Each wheel of a driverless forklift turns on an axle cartridge, held in the split eye of its arm. Design the cartridge's body. Distances run inward from its outer face, which stands 3 mm from the wheel.

- Eye: 96 mm bore, 20 mm thick, flush with the outer face.
- Bearings: two taper cups, 72 mm across and 15 mm wide, with a 22 mm spacer between them. The outer bearing's cage stands 2 mm proud of its cup and needs 67 mm of clear diameter.
- Seal: 45 × 62 × 8 mm, on the wheel side.
- Gearmotor on the inner end: 128 mm flange, four M8 screws on a 112 mm circle, and a 72 mm spigot 15 mm long that holds the cups.
- Load: 4.8 kN upward, up to 90 mm outside the outer face, with 1.1 kN along the axle, 107.5 mm below it; torque 120 N m.
- Water and cement dust outside, grease inside.
- Yearly need: 120.

The inside is a stack. The seal takes a 62 mm bore 10 mm deep, then comes a 67 mm relief 4 mm long for the cage, then the shoulder for the first cup. Cups and spacer take 52 mm and the motor's spigot 15, so the housing is 81 mm long.

Outside, a 96 mm journal fills the 20 mm eye. The body then steps up to 128 mm. That step butts against the arm and sets the wheel's position, and the larger end matches the motor's flange and gives metal for the M8 threads, which are 16 mm deep.

Strength isn't the issue: 4.8 × 110 + 1.1 × 107.5 N m on the 96/72 mm section gives 11 MPa. Alignment is. So I turn the part from C45 and finish the bearing and seal seats in one chucking. One straight 72 mm bore serves both cups and the spigot, and keeps motor and axle in line.

The part in FreeCAD (millimetres):

```python
"""Bearing housing. z runs outward along the axle from the wheel's middle, so the outer face lies at z = -61 and the motor's end at z = -142."""

import math
import FreeCAD as App
import Part
from FreeCAD import Vector

WHEEL_Y = 381
CUP_D = 72
CUP_Z = -75
CAGE_ROOM_D = 67
CAGE_ROOM = 4
SEAL_D = 62
HOUSING_D, JOURNAL_D, HOUSING_END, HOUSING_PCD = 128, 96, -142, 112
ARM_T = 20
ARM_Y = 320
PITCH = {3: 0.5, 4: 0.7, 5: 0.8, 6: 1, 8: 1.25, 10: 1.5, 12: 1.75, 16: 2}
HOUSING_THREAD = 16
Z = Vector(0, 0, 1)


def sin(degrees):
    return math.sin(math.radians(degrees))


def cos(degrees):
    return math.cos(math.radians(degrees))


def circle_of(pcd, count=4, start=45):
    return [(pcd / 2 * cos(start + 360 * k / count), pcd / 2 * sin(start + 360 * k / count)) for k in range(count)]


def boss(points, way, d, length):
    """Cylinders that run from the points along the way."""
    return [Part.makeCylinder(d / 2, length, p, way) for p in points]


def tapped(points, way, size, depth):
    """Blind tapped holes; the core hole goes three pitches deeper."""
    return (boss(points, way, size, depth)
            + boss(points, way, round(size - PITCH[size] + 0.01, 1), depth + 3 * PITCH[size]))


def on(points, z):
    return [Vector(x, y, z) for x, y in points]


def half_section(points):
    """The half section of a round piece, as radius and height."""
    return Part.Face(Part.makePolygon([Vector(x, 0, z) for x, z in points + points[:1]]))


HOUSING_FACE = ARM_Y - WHEEL_Y

r, journal, cup, room, seal, step = HOUSING_D / 2, JOURNAL_D / 2, CUP_D / 2, CAGE_ROOM_D / 2, SEAL_D / 2, HOUSING_FACE - ARM_T
housing = half_section([(seal + 1, HOUSING_FACE), (journal - 1, HOUSING_FACE), (journal, HOUSING_FACE - 1), (journal, step), (r - 1, step), (r, step - 1), (r, HOUSING_END + 1), (r - 1, HOUSING_END),
                        (cup + 1, HOUSING_END), (cup, HOUSING_END + 1), (cup, CUP_Z), (room, CUP_Z), (room, CUP_Z + CAGE_ROOM), (seal, CUP_Z + CAGE_ROOM), (seal, HOUSING_FACE - 1)]).revolve(Vector(0, 0, 0), Z, 360)
housing = housing.cut(tapped(on(circle_of(HOUSING_PCD), HOUSING_END), Z, 8, HOUSING_THREAD))

result = housing
Part.show(result)
```
